- Presses one brake pawl of a hand hoist into its ratchet wheel, in whatever position the hoist hangs. Each of the two pawls has its own spring.
- Datum: the side plate's outer face and the axis of the pawl's post; x points away from the hoist's shaft.
- The post is 18 mm in diameter up to 11.6 mm above the plate.
- A 1.5 mm hole goes through the 6 mm plate at x 10.2, y -12.
- The pawl lies 11.7 to 16.7 mm above the plate and weighs about 0.2 N. Its back edge runs straight from (1.7, -10.9) to (-14.0, -20.0). Pushing that edge toward the shaft engages it.
- Each ratchet tooth lifts the pawl by up to 13°, anticlockwise seen from above the plate.
- Outdoor hoist, -30 to +45 °C, under a cover.
- Needed: 12,000 a year.

The free space is the ring round the post, under the pawl, so this is a torsion spring coiled round the post from 1.2 mm spring steel wire.

One leg stands 4 mm deep in the plate's hole. The other turns up behind the pawl and lies against its back edge, 17.5 mm from the pivot. Neither leg needs a fastener.

There are 4.5 turns of 20.4 mm mean diameter at 1.7 mm pitch. They end 9.7 mm above the plate, clear of the pawl. The rate is 206,000 × 1.2⁴/(64 × 20.4 × 4.54) = 72 N mm per radian. Wound 55° when fitted, the spring gives 69 N mm, or 5 N on the leg's lever of 13.8 mm, about 25 times the pawl's weight. The model shows the spring wound like this. It must be coiled 55° short of the model, to 1,634 - 55 = 1,579° at 20.4 × 1,634/1,579 = 21.1 mm mean diameter, or it will lie against the pawl without pressing it.

A passing tooth winds it 13° further, to 86 N mm and about 500 MPa, low for a spring that clicks at every tooth. That tightens the coils by 0.2 mm, to 19.0 mm inside, still free of the 18 mm post.

The model, in build123d:

```python
"""Pawl spring, drawn as fitted: wound 55 degrees from its free shape."""

from math import hypot, pi, radians
from build123d import *

PAWL_WIRE = 1.2
PAWL_COIL_R = 10.2
ANCHOR = (10.2, -12)
PAWL_SPRING = [("FEED", 3), ("BEND", 90, 2.4), ("FEED", 9.6), ("TURN", 90), ("BEND", 1634, PAWL_COIL_R, 1.7), ("FEED", 11.8), ("TURN", 90), ("BEND", 90, 2.4), ("FEED", 4.6)]


def bent_wire(d, start, heading, toward, moves):
    """Wire that is fed, turned about itself, and bent (angle, radius) or coiled (angle, radius, pitch)."""
    at, way, toward = Vector(start), Vector(heading), Vector(toward)
    with BuildPart() as wire:
        with BuildLine():
            for word, amount, *bend in moves:
                if word == "FEED":
                    at = Line(at, at + way * amount) @ 1
                elif word == "TURN":
                    toward = toward.rotate(Axis((0, 0, 0), way), amount)
                else:
                    normal, steps = Axis((0, 0, 0), way.cross(toward)), amount // 60 + 1
                    turn, climb = amount / steps, normal.direction * sum(bend[1:]) / (2 * pi * bend[0])
                    for k in range(steps):  # two tangent arcs a step
                        chord, onward = (toward - toward.rotate(normal, turn) + climb * radians(turn)) * bend[0], way.rotate(normal, turn)
                        first, last = (way + climb * (k > 0)).normalized(), (onward + climb * (k < steps - 1)).normalized()
                        along = (first + last).dot(chord.normalized())
                        lead = chord.length / (along + hypot(along, (first - last).length))
                        middle, end = at + (chord + (first - last) * lead) / 2, at + chord
                        TangentArc(at, middle, tangent=first)
                        TangentArc(end, middle, tangent=-last)
                        at, way, toward = end, onward, toward.rotate(normal, turn)
        with BuildSketch(Plane(start, z_dir=heading)):
            Circle(d / 2)
        sweep()
    return wire.part


PAWL_SPRING_START = (*ANCHOR, -4), (0, 0, 1), (0, 1, 0)

result = bent_wire(PAWL_WIRE, *PAWL_SPRING_START, PAWL_SPRING)
```
